We need one gripping finger for the robot's hand. Two links of equal length carry it, so it stays parallel as it opens.

Origin: inner link pin; x away from the gripped object, y toward the tip.

- Link pins: 5 x 28 mm, at (0, 0) and (17, -6), pressed into the finger. The links are 12 mm thick with eyes of 5.5 mm radius, come from -y, and swing from -8° to 35°.
- Gripping face: a 2 mm rubber pad, 20 wide, glued on from y 16 to 50. Its face must stand at x -16.35, where the jaws meet.
- Tool heads: channels 20.1 mm wide and 19 long, which the fingertip enters from the side as the jaws close, between walls that flare to catch it, and which then carry the tool's weight.

Grip is about 133 N at the tip. A tool or load of up to 18 kg may hang on one finger sideways. One a year.

The links want a fork, the tool heads want a tip 20 mm wide, and the pad wants a flat. I mill all three from one block of 6061-T6, on both sides, and then cut the slot for the links.

The body is 28 mm thick, to match the pins. Up to y 9, a slot of 12.4 mm takes the 12 mm links, between two cheeks of 7.8 mm. Both pin holes are reamed to 4.98 for a press fit, so the pins turn in the links and not in the finger.

From y 30 to the tip at 50 the thickness drops to 20 mm. That tip slides into a channel of 20.1 and is 1 mm longer than the channel.

The pad's seat lies at x -14.35. The back slopes, so the finger is 12 mm deep at the tip and deepest near the pins. There, 133 N acting 40 mm out becomes a couple of about 300 N on pins 18 mm apart.

The part in build123d (millimetres):

```python
"""Finger."""

from math import radians, sin, tan
from build123d import *

INNER_PIVOT = (24, 86)
OUTER_PIVOT = (41, 80)
LINK = 55
LINK_THICK = 12
JAW_SHUT = -8
FINGER_LENGTH = 50
FINGER_THICK = 28
PAD = 2
PITCH = {3: 0.5, 4: 0.7, 5: 0.8, 6: 1, 8: 1.25, 10: 1.5, 12: 1.5, 16: 1.5, 20: 1.5, 25: 1.5}  # M12 to M25 are gland threads
PIN_PRESS = 0.02
Y = Vector(0, 1, 0)
Z = Vector(0, 0, 1)
CUT = Mode.SUBTRACT


def corners(points):
    """A closed chain through corners (x, y, size): a positive size rounds the corner, a negative one chamfers it.
    Gives (point, a point on the arc that leads to it or None)."""
    chain = []
    for k, (x, y, *size) in enumerate(points):
        here, size = Vector(x, y), size[0] if size else 0
        back, on = ((Vector(*points[(k + step) % len(points)][:2]) - here).normalized() for step in (-1, 1))
        half = radians(back.get_angle(on)) / 2
        reach = size / tan(half) if size > 0 else -size
        chain.append((here + back * reach, None))
        if size:
            chain.append((here + on * reach, here + (back + on).normalized() * (size / sin(half) - size) if size > 0 else None))
    return chain


def chained(chain):
    """The face inside a closed chain of lines and arcs."""
    edges = [
        Edge.make_three_point_arc(a, via, b) if via else Edge.make_line(a, b)
        for (a, _), (b, via) in zip(chain[-1:] + chain, chain)
        if (a - b).length > 1e-6
    ]
    face = Face(Wire(edges))
    return face if face.normal_at().Z > 0 else -face


def outline(points):
    return chained(corners(points))


def oblong(x0, x1, y0, y1, r=0):
    return outline([(x0, y0, r), (x1, y0, r), (x1, y1, r), (x0, y1, r)])


def spots(points, way=Z):
    return [Location(Plane(origin=point, z_dir=way)) for point in points]


def slab(face, z0, z1, mode=Mode.ADD, on=Plane.XY):
    extrude(on * (Pos(0, 0, z0) * face), z1 - z0, dir=on.z_dir, mode=mode)


def drill(places, d, depth, blind=False, tap=False, ream=False, sink=0, recess=None):
    """Holes; a tapped one stands at its major diameter, a blind one ends in the drill's point. recess: (diameter, depth) of a counterbore."""
    mouth = [(sink, 0), (d, (d - sink) / 2)] if sink else [(recess[0], 0), (recess[0], -recess[1]), (d, -recess[1])] if recess else [(d, 0)]
    end, last = [(d, -depth)], (d, -depth)
    if blind and tap:
        last = (d - PITCH[d], -depth - 2 * PITCH[d])
        end += [(last[0], -depth), last]
    tip = (0, last[1] - 0.3 * last[0] * blind)
    cutter = Solid.revolve(Plane.XZ * outline([(across / 2, z) for across, z in [(0, 0), *mouth, *end, tip]]), 360, Axis.Z)
    add([cutter.moved(place) for place in places], mode=CUT)


def tapped(places, m, depth):
    drill(places, m, depth, blind=True, tap=True)


JAW_FACE = INNER_PIVOT[0] + LINK * sin(radians(JAW_SHUT))  # from a finger's inner pin to its pad's face
PIN_STEP = Vector(OUTER_PIVOT) - Vector(INNER_PIVOT)
SAMPLE_AT = (PAD + 5.5 - JAW_FACE, 22)
sampling = False

jaw, top, slot, eye = PAD - JAW_FACE, FINGER_THICK / 2, LINK_THICK / 2 + 0.2, 6
plan_view = [(jaw, 9), (-eye, -eye, 4), (PIN_STEP.X + eye + 1, PIN_STEP.Y - eye - 3, 6), (PIN_STEP.X + eye + 1, 6, 6), (jaw + 12, FINGER_LENGTH, 2), (jaw, FINGER_LENGTH)]
with BuildPart() as part:
    slab(outline(plan_view), -top, top)
    slab(oblong(-40, 40, -20, 9), -slot, slot, CUT)
    for z in -top, 10:
        slab(oblong(-40, 40, 30, FINGER_LENGTH), z, z + top - 10, CUT)
    drill(spots([(0, 0, top), (PIN_STEP.X, PIN_STEP.Y, top)]), 5 - PIN_PRESS, FINGER_THICK, ream=True)
    if sampling:  # only for the hand's other finger, which draws air samples in at its tip; this one has no such holes
        drill(spots([(SAMPLE_AT[0], FINGER_LENGTH, 0)], Y), 3, FINGER_LENGTH - SAMPLE_AT[1] + 2, blind=True)
        tapped(spots([(*SAMPLE_AT, -top)], -Z), 5, top - 1)

result = part.part
```
